In a micro servo's gearbox, this pinion takes 3.8 N mm from a brass wheel fixed on its lower end and passes it on at 4:1. It turns at 3,770 rpm on a fixed, hardened 1 mm pin, in grease. Heights are from the deck that the pin stands on. The wheel on its lower end is 0.8 mm thick, has a 2.3 mm bore and starts at 0.15 mm. The driven wheel has 28 teeth of module 0.3, 20 degrees, profile shift -0.6, 8.68 mm over the tips; it lies from 3.35 to 4.15 mm, on an axis 5.25 mm away. Another gear starts on the same pin at 4.35 mm. The yearly number is 200,000.

The tooth force is only 3.8 / 1.05 = 3.6 N, about 60 MPa at the root, so brass is strong enough and runs well on a steel pin. Four to one against 28 teeth gives seven. They are hobbed right through, which a wheel in one piece with them would prevent.

The blank's lower 0.9 mm is turned to 2.33 mm. The stubs of teeth left there bite into the wheel's 2.3 mm bore like a knurl. The pinion stands 0.1 mm out below the wheel and rubs on the deck in its place. Its length of 4.25 mm reaches past the driven wheel and stops 0.05 mm short of the next gear.

The running bore is 1.02 mm, with 0.30 mm of metal under the roots. Pressing the wheel on squeezes so thin a wall inward, so the lowest 1.2 mm is relieved to 1.05.

The model, in FreeCAD:

```python
"""First pinion. z = 0 is its lower end, 0.05 mm above the deck."""

import FreeCAD as App
import Part
from FreeCAD import Vector
from math import acos, cos, pi, radians, sin, tan

MODULE = 0.3
STAGES = [(7, 26, 0.4, -0.6), (7, 28, 0.45, -0.6), (7, 28, 0.45, -0.6), (9, 31, 0.25, -0.4)]  # the pinions are hobbed deep, to clear the wheels' tips
PRESSURE_ANGLE = 20
PINION_TIP_D = [2.9, 2.91, 2.91, 3.49]  # topped, so that the teeth keep a land of a quarter module
WHEEL_FACE = {1: 0.8, 2: 0.8, 3: 1.5}
WHEEL_BORE = {1: 2.3, 2: 2.3, 3: 2.8}
PINION_L = [1.05, 4.25, 2.8, 4.35]
PINION_BORE = [0.985, 1.02, 1.02, 1.02]  # pressed on the motor's shaft; the others run on their pins
RELIEF_D, RELIEF_L = 1.05, 1.2  # in the brass first pinion, whose bore closes where its wheel is pressed on
PINION_PROUD, SPIGOT_PRESS = 0.1, 0.03  # below its wheel, as the gear's thrust face; on the diameter
LEAD_IN = 0.1  # chamfer on gears and bores
DRILL_POINT = 118


def drill_point(d):
    return d / 2 / tan(radians(DRILL_POINT / 2))


def gear_outline(teeth, shift, tip_d, backlash=0.0):
    """An involute spur gear with round roots and a tooth on +x."""
    alpha = radians(PRESSURE_ANGLE)
    pitch_r = MODULE * teeth / 2
    base_r, tip_r, root_r = pitch_r * cos(alpha), tip_d / 2, pitch_r + MODULE * (shift - 1.25)
    thickness = MODULE * (pi / 2 + 2 * shift * tan(alpha)) - backlash

    def polar(r, turn):
        return Vector(r * cos(turn), r * sin(turn), 0)

    def flank(r, side, tooth):
        roll = acos(min(base_r / r, 1))
        turn = 2 * pi * tooth / teeth + side * (thickness / (2 * pitch_r) + tan(alpha) - alpha - tan(roll) + roll)
        return polar(r, turn)

    def flank_edge(side, tooth):
        curve = Part.BSplineCurve()
        curve.interpolate([flank(r, side, tooth) for r in radii])
        return curve.toShape()

    radii = [base_r + (tip_r - base_r) * share for share in (0, 0.15, 0.4, 0.7, 1)]
    edges = []
    for tooth in range(teeth):
        tip, root = (polar(r, 2 * pi * turn / teeth) for r, turn in ((tip_r, tooth), (root_r, tooth + 0.5)))
        edges.append(flank_edge(-1, tooth))
        edges.append(Part.Arc(flank(tip_r, -1, tooth), tip, flank(tip_r, 1, tooth)).toShape())
        edges.append(flank_edge(1, tooth))
        edges.append(Part.Arc(flank(base_r, 1, tooth), root, flank(base_r, -1, tooth + 1)).toShape())
    return Part.Face(Part.Wire(edges))


def turned(profile):
    """A half section, as (radius, z) points, revolved about z."""
    # drawn on -x, so that the seam falls between two teeth
    points = [Vector(-r, 0, z) for r, z in profile]
    face = Part.Face(Part.makePolygon(points + points[:1]))
    return face.revolve(Vector(0, 0, 0), Vector(0, 0, 1), 360)


def pinion_profile(stage):
    """A pinion's turned blank from its lower end up, as (radius, z). The spigot keeps the stubs of the teeth, which bite into the wheel as a knurl does."""
    tip_r, length = PINION_TIP_D[stage] / 2, PINION_L[stage]
    top = [(tip_r, length - LEAD_IN), (tip_r - LEAD_IN, length)]
    if stage == 0:
        return [(tip_r - LEAD_IN, 0), (tip_r, LEAD_IN), *top]
    spigot_r, shoulder = (WHEEL_BORE[stage] + SPIGOT_PRESS) / 2, PINION_PROUD + WHEEL_FACE[stage]
    return [(spigot_r - LEAD_IN, 0), (spigot_r, LEAD_IN), (spigot_r, shoulder), (tip_r, shoulder), *top]


stage = 1

teeth, _, shift, _ = STAGES[stage]
bore_r = PINION_BORE[stage] / 2
blank = turned([(bore_r, 0), *pinion_profile(stage), (bore_r, PINION_L[stage])])
gear = gear_outline(teeth, shift, PINION_TIP_D[stage] + MODULE / 10).extrude(Vector(0, 0, PINION_L[stage]))
pinion = blank.common(gear)
if stage == 1:
    # relief under the wheel's seat
    pinion = pinion.cut(turned([(0, 0), (RELIEF_D / 2, 0), (RELIEF_D / 2, RELIEF_L), (0, RELIEF_L + drill_point(RELIEF_D))]))

result = pinion
Part.show(result)
```
